On the side of a robot's elbow, a small steel plate carries a cable-entry bush. The joint behind the plate must be tight against splashes and dust. Measure from the centre of the entry.

- Housing pad: machined flat, 90 × 82 mm, with a 42 mm bore in the middle.
- Plate: flat steel, 4.76 mm thick, 88 × 80 mm with 4 mm corners.
- Screws: four M5 at (±37, ±33) mm.
- The bush's rubber spigot, 40.8 mm across, passes through the joint into the bore. The seal must not foul it when the bush is pushed in.
- Grease from the robot's gears may reach the joint.
- 150 a year.

The plate is thick and its screws are close together, so it presses evenly. A 1 mm sheet of NBR, squeezed to 0.8 mm, is enough between the flat faces, and it resists grease.

The outside follows the plate at 88 × 80 mm, which keeps the edge within the pad. The centre hole is the one free choice. At 44 mm it stands 1 mm back from the housing's bore and 1.6 mm from the bush's spigot. Rubber that spreads under pressure then stays out of the spigot's way.

Four 5.5 mm holes clear the screws and leave 4.25 mm of rubber to the nearest edges. The part is laser-cut flat.

The model, in OpenSCAD:

```openscad
// Conduit plate gasket.

$fn = 96;

RUBBER = 1;
PAD_W = 90;  // the conduit plate
PAD_H = 82;
PAD_BORE = 42;
CLEARANCE = 5.5;  // M5
PAD_BOLTS = [[37, 33], [37, -33], [-37, 33], [-37, -33]];
eps = 0.01;

module oblong(w, h, r) {
    offset(r)
        square([w - 2 * r, h - 2 * r], center = true);
}

module screw_holes(spots, d) {
    for (spot = spots)
        translate([spot.x, spot.y, -eps])
            cylinder(d = d, h = RUBBER + 2 * eps);
}

difference() {
    linear_extrude(RUBBER)
        oblong(PAD_W - 2, PAD_H - 2, 4);
    translate([0, 0, -eps])
        cylinder(r = PAD_BORE / 2 + 1, h = RUBBER + 2 * eps);
    screw_holes(PAD_BOLTS, CLEARANCE);
}
```
